This closes the front of an assembly vehicle's housing and lets its devices look, breathe and reach through. Datum: vehicle centreline, z above the floor.

- Housing: 3 mm sheet, 2,000 wide and 370 high outside; the panel fits inside its edge.
- Bumper across the full width, top at z = 123.
- Laser scanner on the centreline, 55 behind the panel. Its beam crosses at z = 343 and must see at least 80° each way.
- Fan air: an area 240 x 120 around x = 700, z = 247, under a separate cover with M5 screws at (465, 185), (465, 345) and (975, 185).
- Corner lamps: open from 945 outwards, z = 261 to 325, both sides.
- Stop-button posts: M8 at x = ±865, z = 304 and 346; lead bush 14 mm at x = ±876, z = 325.
- 16 mm button at (0, 160).
- 40 a year.

Every demand is an opening in one plane, so the panel is a flat 3 mm S355 blank, fully laser-cut with no bends. Forty a year suits that, and a late change of device costs only a new cutting file.

It is 1,994 wide and reaches from z = 125 to 367: just inside the housing's walls and 2 above the bumper. The two top corners are rounded 3 to follow the housing's bends.

The scanner's slot sets the look. Seen from 55 behind, a half width of 430 gives 82° each way. It is 28 high, 14 either side of the beam. Only 10 of sheet remain above it, which is acceptable because that strip is welded under the housing's top.

The air opening is 256 x 130, slightly larger than the fan's area, so the cover's grille decides the flow. The cover's screws get 6.4 holes for press-in nuts, since 3 mm is too thin for a lasting M5 thread.

The model, in CadQuery:

```python
"""Front panel, drawn lying flat: x runs from the vehicle's centreline, y is the height above the floor, and z = 3 is the outer face."""

import cadquery as cq

CLEAR = {3: 3.4, 4: 4.5, 5: 5.5, 6: 6.6, 8: 9, 10: 11, 12: 13.5, 16: 17.5}  # ISO 273 medium
CLINCH = (6.4, 0.9, 8.7, 2)  # self-clinching nut M5: hole, shank, body, high
HALF_W = 1000
SKIN = 3
PANEL_Z = 125
FRONT_TOP = 370
NICHE = 55
NICHE_DROP = (109, 45)
SCAN_SLOT = (430, 329, 357)
GRILLE_AT, GRILLE = (700, 247), (240, 120)
VENT_SCREWS = [(465, 185), (465, 345), (975, 185)]
RESET_Z = 160
SKIN_X = HALF_W - SKIN
GROMMET = (14, 10, 9)
STALK_X = 865
STALK_BOLTS = (-66, -24)
STALK_DUCT = (11, -45)


def both(half, middle=0):
    return (middle - half, middle + half)


def patch(xs, ys, radius):
    """A plate as thick as the skin, between limits, with the given corners rounded."""
    return (
        cq.Workplane("XY")
        .center(sum(xs) / 2, sum(ys) / 2)
        .rect(xs[1] - xs[0], ys[1] - ys[0])
        .extrude(SKIN)
        .edges("|Z")
        .fillet(radius)
    )


def niche_z(top):
    return (top - NICHE_DROP[0], top - NICHE_DROP[1])


top = FRONT_TOP

panel = (
    cq.Workplane("XY")
    .center(0, (PANEL_Z + top - SKIN) / 2)
    .rect(2 * SKIN_X, top - SKIN - PANEL_Z)
    .extrude(SKIN)
    .edges("|Z and >Y")
    .fillet(SKIN)
)
for x in both(HALF_W):
    panel = panel.cut(patch(both(NICHE, x), niche_z(top), 4))
panel = panel.cut(patch(both(SCAN_SLOT[0]), SCAN_SLOT[1:], 4))
panel = panel.cut(patch(both(GRILLE[0] / 2 + 8, GRILLE_AT[0]), both(GRILLE[1] / 2 + 5, GRILLE_AT[1]), 5))

result = (
    panel.faces(">Z")
    .workplane(origin=(0, 0, SKIN))
    .pushPoints([(side * STALK_X, top + z) for side in (-1, 1) for z in STALK_BOLTS])
    .hole(CLEAR[8])
    .pushPoints([(side * (STALK_X + STALK_DUCT[0]), top + STALK_DUCT[1]) for side in (-1, 1)])
    .hole(GROMMET[0] + 2)
    .pushPoints([(0, RESET_Z)])
    .hole(16)
    .pushPoints(VENT_SCREWS)
    .hole(CLINCH[0])
)
```
